- Two bars cross in each open end of a media cabinet and stop it swaying front to back. Air and leads pass between them.
- Opening: 354 mm between posts, 294 mm between rails. Datum: its centre.
- Both bars run corner to corner and lie in one plane, 16 mm inside the rails' outer face. The rails are 48 mm thick.
- The rails have 6 mm dowel holes in that plane, square to their edges, 161 mm either side of the datum. The 24 mm dowels stand 12 mm out of the rails.
- A 150 N push on the cabinet's top shares between two ends. One bar may have to take all of an end's 75 N.
- Seen from both sides, in heated rooms.
- 2,400 a year.

At 39.7° a push of 75 N becomes 75 / cos 39.7° = 97 N along the bar. I use maple, 35 mm wide and 16 mm thick, which leaves 5 mm of wood on each side of a 6 mm dowel.

To lie in one plane, the bars are half-lapped where they cross. The notch is 8 mm deep, half the thickness, and 35.2 mm wide for glue. That is the weakest section: 97 N / (35 × 8 mm²) = 0.35 MPa, or about 1.4 MPa with the bending from its 4 mm offset.

Each end is cut to the corner of the opening, so it bears on the rail and the post at once and the dowels mainly locate it. Their holes are 12.5 mm deep and stand square to the rails, not along the bar.

The second bar of a cross is this one turned over. One router set-up and one drilling jig therefore make all 2,400.

The model, in CadQuery:

```python
"""X bar. Lies on a diagonal of the opening; its twin is the same bar turned over.

Drawn level along x, its middle on the datum, so the opening is turned 39.7 degrees clockwise here.
"""

from math import atan2, degrees
import cadquery as cq

HEIGHT = 760
DEPTH = 450
POST = 48
EASE = 1.5  # radius on the long edges of moulded stock
FIT = 0.2  # room for glue
SLACK = 0.5  # in a hole, past the dowel's end
TOP_T = 22
SHELF_Z = 404
TOP_RAIL_H = 22
SILL_H = 18
END_SPAN = DEPTH - 2 * POST
UNDER_TOP = HEIGHT - TOP_T
PEG_D, PEG_L, PEG_FROM_POST = 6, 24, 16
BAR_W = 35
BAR_T = 16
BRACE_H = UNDER_TOP - TOP_RAIL_H - SHELF_Z - SILL_H
BRACE_ANGLE = degrees(atan2(BRACE_H, END_SPAN))
PEG_X = END_SPAN / 2 - PEG_FROM_POST
SIDES = (-1, 1)


def turned(body, angle):
    return body.rotate((0, 0, 0), (0, 0, 1), angle)


opening = turned(cq.Workplane("XY").box(END_SPAN, BRACE_H, 2 * BAR_T), -BRACE_ANGLE)
lap = turned(
    cq.Workplane("XY").box(BRACE_H, BAR_W + FIT, BAR_T, centered=(True, True, False)),
    -2 * BRACE_ANGLE,
)

result = (
    cq.Workplane("XY")
    .box(2 * END_SPAN, BAR_W, BAR_T)
    .edges("|X")
    .fillet(EASE)
    .intersect(opening)
    .cut(lap)
)

for s in SIDES:
    peg = (
        cq.Workplane("XZ", origin=(s * PEG_X, s * BRACE_H / 2, 0))
        .circle(PEG_D / 2)
        .extrude(PEG_L / 2 + SLACK, both=True)
    )
    result = result.cut(turned(peg, -BRACE_ANGLE))
```
